Two motor leads come up through the steel floor plate of a robot and must be held just above it. The wheels below move up and down by 32 mm, and that motion must not reach the plugs.

- Datum: midway between the two leads' holes, on top of the plate. The holes are at x ±40, with grommets 38 across.
- Each lead is 7.5 thick and runs upright at its tie, behind the middle of its grommet.
- Each is tied to a self-adhesive mount 13 x 13 and 4 high, centred 42 above the plate at x ±40, facing forward.
- The mounts need a flat upright face 22 behind the datum.
- A tug of 50 N on one lead must not bend it.
- Free room: 130 upward and 100 to the rear.
- 300 a year, dry indoor use.

One bracket can serve both leads, since their mounts share a plane. It is an angle of DC01, 1.9 thick, laser-cut, folded once and welded to the floor plate.

The upright leg is 100 wide, so each mount at x ±40 has 3.5 of metal beside it. It is 52 high, which leaves 3.5 above the mounts. Its front face lies 22 behind the holes and so clears the grommets' rims by 3.

A tug of 50 N at one mount bends the fold. If only half the width helps, the stress is 50 × 42 / (50 × 1.9²/6) = 70 MPa, which mild sheet bears without a rib. The foot, 15 long, points rearward, away from the grommets. The two top corners are rounded at 3, because cables and hands pass there.

The part in build123d (millimetres):

```python
"""Tie bracket. The motors' leads are tied to it, above their grommets.

The origin lies on top of the plate at the upright leg's front face, 22 behind the brief's datum. The front is -y.
"""

from build123d import *

sheet_t = 1.9
motor_grommets = [(40, -24), (-40, -24)]  # y is counted from the robot's middle; only x is used here
motor_tie_h = 42


def bent_section(points, t, radius=None):
    """Section of a bent sheet. The points run along one face, and the metal lies to their left."""
    radius = radius or t
    near = [Vector(p) for p in points]
    lefts = [Vector(0, 0, 1).cross((b - a).normalized()) for a, b in zip(near, near[1:])]
    mitres = [lefts[0], *[(a + b) / (1 + a.dot(b)) for a, b in zip(lefts, lefts[1:])], lefts[-1]]
    far = [p + m * t for p, m in zip(near, mitres)]
    with BuildSketch() as section:
        Polygon(*near, *far[::-1], align=None)
        for k in range(1, len(near) - 1):
            outer, inner = (near[k], far[k]) if lefts[k - 1].cross(lefts[k]).Z > 0 else (far[k], near[k])
            fillet(section.vertices().sort_by_distance(inner)[0], radius)
            fillet(section.vertices().sort_by_distance(outer)[0], radius + t)
    return section.sketch


section = bent_section([(0, motor_tie_h + 10), (0, 0), (15, 0)], sheet_t)
with BuildPart() as bracket:
    extrude(Plane.YZ * section, amount=motor_grommets[0][0] + 10, both=True)
    fillet(bracket.edges().filter_by(Axis.Y).group_by(Axis.Z)[-1], 3)

result = bracket.part
```
